- Job: a cover for half the way round a robot arm's joint. Two of them hide the gap between the links and two rows of screw heads.
- Datum: the parting between the links, with z along the joint's axis toward the turning link.
- Turning link: neck 93 mm across from z = 0.5 to 13, then a 96 mm body.
- Fixed link: neck 92.4 mm across from z = 0 to -30, then a 96 mm body.
- Screw heads to hide: at z = 6.5 and z = -24.
- Available thread: one M3 in the turning side at z = 6.5, at the middle of each half. It starts 3.5 mm below the neck's surface, under a 4.5 mm clearance hole that has room for the tip of a countersunk head.
- Motion: it goes with the turning link, up to 180° a second, and must not rub on the fixed one.
- It comes off with the arm assembled, and should look flush with both bodies.
- Indoors, wiped daily. 400 a year.

The cover has to go on after the screws beneath it are tight, so it is a half shell and not a ring. I cut it from 1.5 mm 5052 sheet, which rolls without cracking, and roll it to 96 mm outside. That makes it flush with the bodies and 93 mm inside, so it seats on the turning neck and clears the fixed one by 0.3 mm.

It runs from z = -29.5 to 12.7, leaving 0.5 mm at the fixed body and 0.3 mm at the turning one. Each half spans 179.4°, so the two never meet before they seat.

One countersunk M3 screw holds it. In such thin sheet a full countersink would end in a knife edge, so the through hole is opened to 5 mm, which leaves a land of about 0.6 mm below the cone.

The model, in build123d:

```python
"""Wide half band 96. Half of the silver band that hides a joint's screws; it turns with the hub."""

import math
from dataclasses import dataclass
from build123d import *

CLEAR = {2: 2.4, 3: 3.4, 4: 4.5, 5: 5.5, 6: 6.6, 8: 9, 10: 11}
SUNK_HEAD = 2.24  # ISO 10642: head across, in diameters


def sin(angle):
    return math.sin(math.radians(angle))


def cos(angle):
    return math.cos(math.radians(angle))


def polar(r, angle, z=0):
    return (r * cos(angle), r * sin(angle), z)


def facing(at, way, x=None):
    """A place whose z points the given way: out of a hole, or from a screw's tip to its head."""
    return Plane(at, x_dir=x, z_dir=way).location


def radial(d, z, angles):
    return [facing(polar(d / 2, a, z), polar(1, a), (0, 0, 1)) for a in angles]


def chamfered(section):
    """The corners (r, z) of a turned section given as (diameter, z) or (diameter, z, chamfer)."""
    points, out = [Vector(c[0] / 2, c[1]) for c in section], []
    for k, (p, corner) in enumerate(zip(points, section)):
        sides = (points[k - 1], points[(k + 1) % len(points)])
        out += [p + (q - p).normalized() * corner[2] for q in sides] if len(corner) > 2 else [p]
    return [(p.X, p.Y) for p in out]


def half_section(section):
    with BuildSketch(Plane.XZ) as sketch:
        Polygon(*chamfered(section), align=None)
    return sketch.sketch


def turned(section):
    with BuildPart() as piece:
        revolve(half_section(section), Axis.Z)
    return piece.part


def sunk_hole(d, depth, lead=3):
    """The room of a countersunk screw whose head is flush with z = 0."""
    head = SUNK_HEAD * d
    return turned([(0, lead), (head, lead), (head, 0), (CLEAR[d], (CLEAR[d] - head) / 2), (CLEAR[d], -depth), (0, -depth)])


NUT_LIP = 3
ROLLER_WIDTH = 5
GEAR_FACE = -NUT_LIP - ROLLER_WIDTH
HUB_ROW = 6.5
EIGHT_SCREWS = (30, 60, 120, 150, 210, 240, 300, 330)
BAND_ANGLES = (90, 270)
SHIELD_THICK = 6
BRAKE_FLANGE = 2
PILLAR_LENGTH = 15
ENCODER_GAP = 1.4


@dataclass(frozen=True)
class Size:
    gear: int  # strain wave frame size
    d: int  # stator outside, and bore of the crossed roller bearing
    ring_width: float
    cup_length: float
    cup_circle: int
    cup_screw: int
    wall: int  # the housing's middle wall
    stack: int
    overhang: float  # of the end windings
    stator_bore: int
    rotor_bore: int
    motor_nm: float
    rated: int  # the motor through the gear at 70 %, within the gear's permissible mean torque
    peak: int
    ring_screws: int  # their friction alone carries the peak torque
    brake_d: int
    row: tuple  # angles of the radial screws; they draw the link's neck onto the seat, and its friction carries the peak torque

    link = property(lambda s: s.d + 26)  # outside of link and band
    seat = property(lambda s: s.d + 16)  # bore of the link
    throat = property(lambda s: s.d + 9)  # bore of the shoulder behind the seat
    pin_r = property(lambda s: s.d / 2 + 5.5)
    cup_boss = property(lambda s: s.cup_circle + 2 * s.cup_screw)
    pitch_d = property(lambda s: round(s.gear * 2.54, 1))
    ring_circle = property(lambda s: s.d - 6)
    cam_back = property(lambda s: GEAR_FACE - s.ring_width - 2)  # shoulder for the wave generator
    cup_face = property(lambda s: GEAR_FACE - s.cup_length)
    motor_room = property(lambda s: s.cup_face - s.wall)
    stack_front = property(lambda s: s.motor_room - 1 - s.overhang)
    stack_back = property(lambda s: s.stack_front - s.stack)
    shield_front = property(lambda s: s.stack_back - s.overhang - 1)
    back = property(lambda s: s.shield_front - SHIELD_THICK)
    tail = property(lambda s: s.board + ENCODER_GAP)  # face of both encoder rings
    board = property(lambda s: s.back - BRAKE_FLANGE - PILLAR_LENGTH)
    lead_r = property(lambda s: (s.d + s.stator_bore) / 4 - 0.5)


LARGE = Size(20, 70, 7.5, 29, 28, 5, 7, 12, 4, 51, 40, 0.9, 63, 107, 12, 62, EIGHT_SCREWS)
HUB_NECK, HOUSING_NECK, LINK_GAP = 13, 30, 0.5  # the necks under a band
BAND_THICK, BAND_PLAY, BAND_SLIT = 1.5, 0.3, 0.6
BAND_HOLE = 5  # wide, so that a land stays under the countersink


def band_span(wide):
    return (LINK_GAP - HOUSING_NECK if wide else LINK_GAP), HUB_NECK - BAND_PLAY


def band_screw(s):
    return radial(s.link, HUB_ROW, BAND_ANGLES[:1])[0]


s = LARGE
wide = True

z0, z1 = band_span(wide)
with BuildPart() as band:
    with BuildSketch(Plane.XZ.rotated((0, 0, BAND_SLIT / 2))):
        with Locations((s.link / 2, z0)):
            Rectangle(BAND_THICK, z1 - z0, align=(Align.MAX, Align.MIN))
    revolve(axis=Axis.Z, revolution_arc=180 - BAND_SLIT)
    with Locations(band_screw(s)):
        add(sunk_hole(3, 3), mode=Mode.SUBTRACT)
        Hole(BAND_HOLE / 2, 3)

result = band.part
```
